Five speed controllers inside a sealed hull give off about 7 W together in a normal run. Carry them, and take that heat to the front cap, which is wet outside.

Origin: cap's inner face x = 0, x aft; controllers' underside z = 0; centreline y = 0. The cap has two blind M4 threads at y = ±18, z = 24. Nuts on it, 18.5 mm across corners, are centred at y = ±51, z = 4 and y = ±19, z = -14.5. The cables bend from the outer pair to the controllers' front ends. Each controller is 35 × 18 × 7 mm; they lie side by side at 28 mm pitch, centred on x = 70. A bar over them takes M4 screws at x = 70, y = ±42. Rod spacers, 8 mm across, pass at y = ±74.5, z = 12. One a year.

The part must conduct, carry little weight and reach from a vertical face to a level row. One bent sheet does that without a joint in the heat's path: 5052, 4 mm thick, laser-cut and folded once.

The table is 136 × 42 mm. It holds the row, which is 130 mm wide, and stays inside the spacers. Between table and cap the sheet narrows to a 64 mm neck. That clears the nuts at y = ±51 by about 10 mm and gives the cables room to bend beside it.

Heat travels about 65 mm through the neck: 0.065/(138 × 0.000256) = 1.8 K/W, or 13 K at 7 W. A long run at full thrust would need a fresh look.

The upright rises from the table to z = 35, because the nuts below leave no room for it to go down. It has two 4.5 mm holes for the cap's threads. The clamp bar's M4 threads are tapped straight into the 4 mm sheet, so no nuts are needed underneath.

The part in build123d (millimetres):

```python
"""Heat spreader. Takes the speed controllers' heat to the wet cap; the origin is where the plane of its table meets the cap."""

from build123d import *

CLEAR = {3: 3.4, 4: 4.5, 5: 5.5, 6: 6.6, 10: 10.2, 16: 16.2}  # clearance holes
SIDES = (-1, 1)  # port, starboard
CAP_FLOOR = 10
BRACKET_T, BRACKET_R = 4, 5
SPREADER_Z, SPREADER_W, SPREADER_NECK, SPREADER_RISE, SPREADER_L, SPREADER_TABLE = -55, 136, 64, 39, 90, 42
SPREADER_HOLES = [(s * 18, -31) for s in SIDES]
ESC_X = 80
ESC_PITCH = 28
CLAMP_Y = [s * 1.5 * ESC_PITCH for s in SIDES]


def bend_section(radius, thickness, along, up):
    """A right-angled bend: the outer corner at the origin, legs along +x and +y."""
    outer = radius + thickness
    with BuildSketch() as section:
        with BuildLine():
            Polyline((outer, 0), (along, 0), (along, thickness), (outer, thickness)) if along > outer else Line((outer, 0), (outer, thickness))
            RadiusArc((outer, thickness), (thickness, outer), radius)
            Polyline((thickness, outer), (thickness, up), (0, up), (0, outer)) if up > outer else Line((thickness, outer), (0, outer))
            RadiusArc((0, outer), (outer, 0), -outer)
        make_face()
    return section.sketch


DOWN = (Align.CENTER, Align.CENTER, Align.MAX)
CUT = Mode.SUBTRACT

with BuildPart() as spreader:
    corner = Plane((0, 0, -BRACKET_T), x_dir=(1, 0, 0), z_dir=(0, -1, 0))
    extrude(corner * bend_section(BRACKET_R, BRACKET_T, SPREADER_L - 10, SPREADER_RISE), amount=SPREADER_NECK / 2, both=True)
    with BuildSketch():
        with Locations((SPREADER_L - SPREADER_TABLE / 2, 0)):
            RectangleRounded(SPREADER_TABLE, SPREADER_W, 4)
    extrude(amount=-BRACKET_T)
    with Locations(*[(ESC_X - CAP_FLOOR, y) for y in CLAMP_Y]):
        Cylinder(4 / 2, BRACKET_T, align=DOWN, mode=CUT)  # M4
    with BuildSketch(Plane.YZ):
        with Locations(*[(y, z - SPREADER_Z) for y, z in SPREADER_HOLES]):
            Circle(CLEAR[4] / 2)
    extrude(amount=BRACKET_T, mode=CUT)

result = spreader.part
```
